Each side wall of an indoor sumo robot (600 a year) carries three gearmotors and joins deck, floor and nose. From the floor under the middle axle, x rearward and z up, the axles are at x −56, 0 and 56, z 27, in 12 mm bosses on 37 mm gearheads centred at x −59.5, 3.5 and 52.5, z 33.1, with six M3 threads on a 31 mm circle, one straight up; bars are tapped 4-40 at x −79, −31, 25 and 73, z 15 and 53. A nose bar, tapped at (−92.1, 16.7) and (−88.2, 31.2), must slide 4 mm down its 75° slope, the nose panel's back lies 6 mm ahead of those threads and pushes midway between them with up to 67 N, a sensor lead passes out above that bar, the deck rests at z 59, 12 mm floor tongues cross at x −74.5, −3 and 68.5, z 6 to 9, and a wheel can lift with 15 N, 27.5 mm outboard of its gearhead's face.

Six hundred flat walls with many accurate holes suit laser cutting, here from 3 mm polycarbonate. All holes go straight through, so the same plate serves either side.

Each boss has a 12.3 mm hole and each gearhead three M3 screws, one at the top. When a wheel lifts, that screw holds the tilt: 15 × 27.5 / 34 = 12 N.

The nose bar's screws run in 3.2 mm slots with 4 mm of travel. A 67 N push on two of them is 67 / (2 × 2.84 × 3) = 4 MPa on the slot walls.

The front edge stays 0.2 mm behind the nose panel and the top edge 0.2 mm under the deck, so both seat on their bars and not on a cut edge. Above the nose bar the outline steps back to x −84, which lets the sensor lead out. Notches 12.3 mm wide take the floor's tongues.

The part in FreeCAD (millimetres):

```python
"""Side plate. Its sketch has the robot's x and z. The step above the scoop bar lets the edge sensor's lead out."""

from math import cos, radians, sin

import FreeCAD as App
import Part
from FreeCAD import Vector

SCREW_HOLE = 3.2
M3_HOLE = 3.4
TYRE_D = 54
AXLE_Z, AXLE_PITCH = TYRE_D / 2, 56
AXLES = {"front": -AXLE_PITCH, "middle": 0, "rear": AXLE_PITCH}
GEARHEAD_PCD = 31
OFFSET = 7
BOSS_D = 12
MOTOR_LEAN, LEANS = 30, {"front": -1, "middle": 1, "rear": -1}
MOTOR_XS = {axle: x + LEANS[axle] * OFFSET * sin(radians(MOTOR_LEAN)) for axle, x in AXLES.items()}
MOTOR_Z = AXLE_Z + OFFSET * cos(radians(MOTOR_LEAN))
MOTOR_SCREW_ANGLES = (90, 210, 330)
SHEET = 3
CHASSIS_X = -3
BAR_INSET = 6  # from a bar's seat to its side holes, whose centres stay 5 or more from the side plate's edge
LONG_BAR_DECK_HOLES, LONG_BAR_SIDE_HOLES = (-71.5, 0, 71.5), (-76, -28, 28, 76)
SIDE_REAR, SIDE_STEP_X = 78, -84
BOTTOM_Z, DECK_Z = 6, 59
BOTTOM_TOP = BOTTOM_Z + SHEET
EAR_L, EAR_PLAY = 12, 0.3  # at each of its screws the bottom plate has an ear in a notch of the side plate
EDGE_R = 1
SCOOP_FOOT = (-104.5, 0, 5)
SCOOP_SLOPE = 75
SCOOP_BAR_AT = 22
SCOOP_BAR_L = 36
SCOOP_BAR_SIDE_HOLES = (-7.5, 7.5)
SCOOP_DROP = 4  # for a contest the scoop bars slide down slots in the side plates, until the edge is 0.4 over the ring


def on_scoop(height, depth):
    """x and z of the point so far up the scoop and so far behind its front face."""
    c, s = cos(radians(SCOOP_SLOPE)), sin(radians(SCOOP_SLOPE))
    return SCOOP_FOOT[0] + height * c + depth * s, SCOOP_FOOT[2] + height * s - depth * c


def scoop_height(z, depth):
    """How far up the scoop the level z lies, at that depth behind its front face."""
    return (z - on_scoop(0, depth)[1]) / sin(radians(SCOOP_SLOPE))


def hole(x, z, radius):
    return Part.makeCylinder(radius, SHEET + 2, Vector(x, z, -1))


def scoop_slot(low, high, depth, radius):
    """Cutter for a slot along the scoop, between two heights of the screw's centre."""
    def point(height, across):
        return Vector(*on_scoop(height, depth + across), -1)

    edges = [
        Part.LineSegment(point(low, radius), point(high, radius)).toShape(),
        Part.Arc(point(high, radius), point(high + radius, 0), point(high, -radius)).toShape(),
        Part.LineSegment(point(high, -radius), point(low, -radius)).toShape(),
        Part.Arc(point(low, -radius), point(low - radius, 0), point(low, radius)).toShape(),
    ]
    return Part.Face(Part.Wire(edges)).extrude(Vector(0, 0, SHEET + 2))


LONG_BAR_SCREWS = [(CHASSIS_X + x, z) for z in (DECK_Z - BAR_INSET, BOTTOM_TOP + BAR_INSET) for x in LONG_BAR_SIDE_HOLES]
MOTOR_SCREWS = [(x + GEARHEAD_PCD / 2 * cos(radians(a)), MOTOR_Z + GEARHEAD_PCD / 2 * sin(radians(a))) for x in MOTOR_XS.values() for a in MOTOR_SCREW_ANGLES]

clear = SHEET + 0.2  # the scoop seats on its bars
nose, step = on_scoop(scoop_height(BOTTOM_Z, clear), clear), on_scoop(SCOOP_BAR_AT + SCOOP_BAR_L / 2 + 2, clear)
top = DECK_Z - 0.2  # the deck seats on the long bars

side = [nose, (SIDE_REAR, BOTTOM_Z), (SIDE_REAR, top), (SIDE_STEP_X, top), (SIDE_STEP_X, step[1]), step, nose]
plate = Part.Face(Part.makePolygon([Vector(x, z, 0) for x, z in side])).extrude(Vector(0, 0, SHEET))

notch_l, notch_h = EAR_L + EAR_PLAY, SHEET + EDGE_R
plate = plate.cut([
    Part.makeBox(notch_l, 2 * notch_h, SHEET + 2, Vector(CHASSIS_X + x - notch_l / 2, BOTTOM_Z - notch_h, -1))
    for x in LONG_BAR_DECK_HOLES
])

corners = [e for e in plate.Edges if e.BoundBox.ZLength > SHEET / 2]
plate = plate.makeFillet(EDGE_R, corners)

cutters = [hole(x, z, SCREW_HOLE / 2) for x, z in LONG_BAR_SCREWS]
cutters += [
    scoop_slot(SCOOP_BAR_AT + up - SCOOP_DROP, SCOOP_BAR_AT + up, SHEET + BAR_INSET, SCREW_HOLE / 2)
    for up in SCOOP_BAR_SIDE_HOLES
]
cutters += [hole(x, z, M3_HOLE / 2) for x, z in MOTOR_SCREWS]
cutters += [hole(x, AXLE_Z, BOSS_D / 2 + 0.15) for x in AXLES.values()]

result = plate.cut(cutters)
Part.show(result)
```
